An obstacle sensor sits on the tip of a toy robot's feeler. This is the half of its housing that holds the board and plugs onto the feeler.
- Datum: the centre of the rear face, on the seam; x forward, y up, z into the lid.
- The lid closes it at z 0, outline 28.5 x 18.5 mm. Its 2.2 mm thread-forming screw comes in at x 20.3, y 0 and ends at z 0.8. Inside the lid, a boss round the screw comes down to z 5.75, two guides stop 0.15 mm over the board, and a rib holds the filter's other edge.
- The feeler has a socket at the datum: eight-sided mouth 5.8 mm, throat 5.2 mm from 5.75 to 7.0 mm deep.
- Board: 23.6 x 14.8 x 1.2 mm, centred at x 13.8, underside at z -5.6, with a 4.9 mm hole round the screw. The jack's tails (x 7.9 to 11.7, y -3.05 and -5.6) and its two 3 mm pegs (x 4.7 and 14.9, y 3.3) reach 1.8 mm below it.
- The jack, 13.2 mm wide at x 9.8, opens upward.
- Emitter and receiver look forward at y ±3.6, z 1, through a loose filter of 14.8 x 15.3 x 0.5 mm.
- Pupils pull it off with up to 40 N.
- 40,000 a year.

The stud must sit at the housing's centre, which is on the seam. Split between two halves it would open under a 40 N pull, so this half carries all of it, on a tongue 8.4 mm wide that reaches 4.2 mm across the seam. The pull puts 40 / 12.6 = 3.2 MPa in the stud's 4.0 mm neck. The 1.5 mm wall round its foot bends and bears far more. It is free at the seam, and the jack's opening leaves only 3 mm of the upper side wall, which props it but hardly clamps it. As a beam 15.5 mm long and 7.75 mm wide, clamped at the lower side wall and propped at the upper, it sees 3/16 x 40 x 15.5 = 116 N mm, or 6 x 116 / (7.75 x 1.5²) = 40 MPa: all that ABS bears, with nothing to spare. Before the tool is cut, this wall must grow inward to 2.5 mm below the seam, from the lower side wall up to y 0.5, and the board needs a notch 1 mm deep in its rear edge, up to y 1, to clear it. The model still has the 1.5 mm wall. Even if the lower side wall then took the whole pull, it would see 6 x 40 x 7.75 / (7.75 x 2.5²) = 38 MPa; the floor and the upper side take their share, so it sees well below that.

I mould it in ABS with 1.5 mm walls. The two windows and the jack's opening are open to the seam, so everything draws straight and no side core is needed. A frame round each window stands 0.8 mm proud.

Two ribs carry the board 2.1 mm off the floor, above the jack's 1.8 mm tails. The front rib also forms a slot with the front wall, which holds the filter without glue.

One 4.4 mm boss rises through the board's hole to meet the lid. It locates the board and takes the screw over about 5 mm of thread. Left solid, its lowest 7 mm, below the screw's hole, would be up to 4.8 mm thick on a 1.5 mm floor, and would leave a sink mark outside. So a 2 mm core hole runs 7 mm deep from the outer face. It leaves 1.3 mm of plastic round it and 1.5 mm under the screw's hole.

CAD program (build123d, mm):

```python
"""Sensor case."""

import functools
import math
from build123d import *

PITCH = 12.5
HALF = PITCH / 2
WALL = 1.1
DRAFT, BOSS_DRAFT = 0.5, 0.75
SLOPE = math.tan(math.radians(DRAFT))
MOUTH = 5.7
THROAT = 5.1
LAND = 1.0
THROAT_ANGLE = 20
FOOT_LENGTH, NECK, HEAD, HEAD_ANGLE = 2.4, 4.0, 5.5, 30
TIGHT = 0.04  # on the diameter
FOOT = MOUTH + 2 * HALF * SLOPE + TIGHT
THROAT_RUN, HEAD_RUN = (1 / math.tan(math.radians(angle)) for angle in (THROAT_ANGLE, HEAD_ANGLE))
SHOULDER = HALF + (LAND + (HEAD - THROAT - TIGHT) * THROAT_RUN) / 2
HEAD_LENGTH = 0.7
LEAD_IN = 0.4
ROOT = 0.3
RUNNING = 0.1
SHORT_SCREW = 6.5
PILOT = 1.7
BOSS, BOSS_CORE = 4.4, 2.0
MODULAR_JACK = (18.0, 13.2, 11.5)
SMALL_BOARD = 1.2
SENSOR_LENGTH, SENSOR_SIDE, SENSOR_CORNER, SENSOR_EDGE, SENSOR_WALL = 28.5, 18.5, 2.0, 1.3, 1.5
FRAME, WINDOW, FRAME_RISE, WINDOW_Y, WINDOW_Z = (6.2, 12.0), (4.2, 10.0), 0.8, 3.6, 1.0
SENSOR_JACK_X = 9.8
SENSOR_BOARD_Z = -5.6
SENSOR_SCREW = (20.3, 0)
LID_Z = SENSOR_SIDE / 2 - SENSOR_WALL
FILTER_X = 26.35
BOARD_RIB = (4.6, -2.6)
STUD_TONGUE = 8.4
JACK_ROOM = 0.3
STANDING = (Align.CENTER, Align.CENTER, Align.MIN)
FROM_X = (Align.MIN, Align.CENTER)


def octagon(flats):
    with BuildSketch() as shape:
        RegularPolygon(flats / 2, 8, major_radius=False, rotation=22.5)
    return shape.sketch


def head_outline(end):
    """Half section of the lead-in at the end of a stud or pin."""
    return [(end - LEAD_IN, HEAD / 2), (end, HEAD / 2 - LEAD_IN), (end, 0)]


@functools.cache
def stud_foot():
    """Eight-sided, with the taper of a socket's mouth and a lead-in."""
    with BuildPart() as part:
        with BuildSketch(Plane.YZ.offset(-ROOT)):
            add(octagon(FOOT + 2 * ROOT * SLOPE))
        extrude(amount=ROOT + FOOT_LENGTH, taper=DRAFT)
        chamfer(part.faces().sort_by(Axis.X)[-1].edges(), ROOT)
    return part.part


@functools.cache
def stud(keyed=True):
    """Along x, on a face at x = 0. The eight-sided foot keys it in steps of 45 degrees; a round one swivels."""
    collar = (MOUTH - 2 * ROOT if keyed else MOUTH) / 2
    neck = [(FOOT_LENGTH + collar - NECK / 2, NECK / 2), (SHOULDER - (HEAD - NECK) / 2 * HEAD_RUN, NECK / 2)]
    with BuildPart() as part:
        with BuildSketch():
            Polygon((-ROOT, 0), (-ROOT, collar), (FOOT_LENGTH, collar), *neck, (SHOULDER, HEAD / 2), *head_outline(SHOULDER + HEAD_LENGTH), align=None)
        revolve(axis=Axis.X)
        if keyed:
            add(stud_foot())
    return part.part


@functools.cache
def post(diameter, height):
    """A round boss with draft, standing on z = 0; the diameter is that of its top."""
    with BuildPart() as part:
        Cone(diameter / 2 + height * math.tan(math.radians(BOSS_DRAFT)), diameter / 2, height, align=STANDING)
    return part.part


SENSOR_BOARD_TOP = SENSOR_BOARD_Z + SMALL_BOARD
JACK_TOP = SENSOR_BOARD_TOP + MODULAR_JACK[2]
LID_SEAT = LID_Z - 2


def sensor_outline(inset=0.0):
    with BuildSketch() as shape:
        with Locations((SENSOR_LENGTH / 2, 0)):
            RectangleRounded(SENSOR_LENGTH - 2 * inset, SENSOR_SIDE - 2 * inset, max(SENSOR_CORNER - inset, 0.5))
    return shape.sketch


def window_halves(size, corner, start, end, side):
    """Both windows, or their frames, between two depths along x and on one side of the seam."""
    with BuildPart() as part:
        with BuildSketch():
            with Locations((start, WINDOW_Y), (start, -WINDOW_Y)):
                Rectangle(end - start, size[0], align=FROM_X)
        extrude(amount=WINDOW_Z + side * size[1] / 2, taper=BOSS_DRAFT)
        fillet(part.edges().filter_by(Axis.X).group_by(Axis((0, 0, 0), (0, 0, side)))[-1], corner)
    return part.part


def sensor_half(side):
    """The shell on one side of the seam, with its share of the framed windows and of the jack's opening."""
    with BuildPart() as part:
        with BuildSketch():
            add(sensor_outline())
        extrude(amount=side * SENSOR_SIDE / 2, taper=DRAFT)
        fillet(part.faces().sort_by(Axis((0, 0, 0), (0, 0, side)))[-1].edges(), SENSOR_EDGE)
        add(window_halves(FRAME, 1.2, SENSOR_LENGTH - ROOT, SENSOR_LENGTH + FRAME_RISE, side))
        with BuildSketch():
            add(sensor_outline(SENSOR_WALL))
        extrude(amount=side * LID_Z, taper=DRAFT, mode=Mode.SUBTRACT)
        add(window_halves(WINDOW, 0.5, FILTER_X, SENSOR_LENGTH + 2 * FRAME_RISE, side), mode=Mode.SUBTRACT)
        with BuildSketch():
            with Locations((SENSOR_JACK_X, SENSOR_SIDE / 2)):
                Rectangle(MODULAR_JACK[1] + 0.4, 2 * SENSOR_WALL + 1)
        extrude(amount=JACK_TOP + JACK_ROOM if side > 0 else SENSOR_BOARD_TOP - RUNNING, taper=DRAFT, mode=Mode.SUBTRACT)
        # a rib makes a slot for the filter; in the case it carries the board, with a second, clear of the jack's pegs and tails
        with BuildSketch(Plane.XY.offset(side * LID_Z)):
            with Locations((FILTER_X - RUNNING - WALL / 2, 0), *([BOARD_RIB] if side < 0 else [])):
                Rectangle(WALL, 2 * WINDOW_Y)
        extrude(amount=-side * (SENSOR_BOARD_Z + LID_Z))
    return part.part


with BuildPart() as part:
    add(sensor_half(-1))
    # a tongue across the seam carries the stud
    with BuildSketch():
        Rectangle(SENSOR_WALL, STUD_TONGUE, align=FROM_X)
    extrude(amount=STUD_TONGUE / 2, taper=2 * DRAFT)
    add(stud(), rotation=(0, 0, 180))
    with Locations((*SENSOR_SCREW, -LID_Z)):
        add(post(BOSS, LID_SEAT + LID_Z))
    with Locations((*SENSOR_SCREW, LID_SEAT)):
        add(post(PILOT - 0.1, SHORT_SCREW), rotation=(180, 0, 0), mode=Mode.SUBTRACT)
    # a core hole from the outer face, up to a wall's thickness below the screw's hole, prevents a sink mark
    with Locations((*SENSOR_SCREW, -SENSOR_SIDE / 2)):
        add(post(BOSS_CORE, SENSOR_SIDE / 2 + LID_SEAT - SHORT_SCREW - SENSOR_WALL), mode=Mode.SUBTRACT)

result = part.part
```
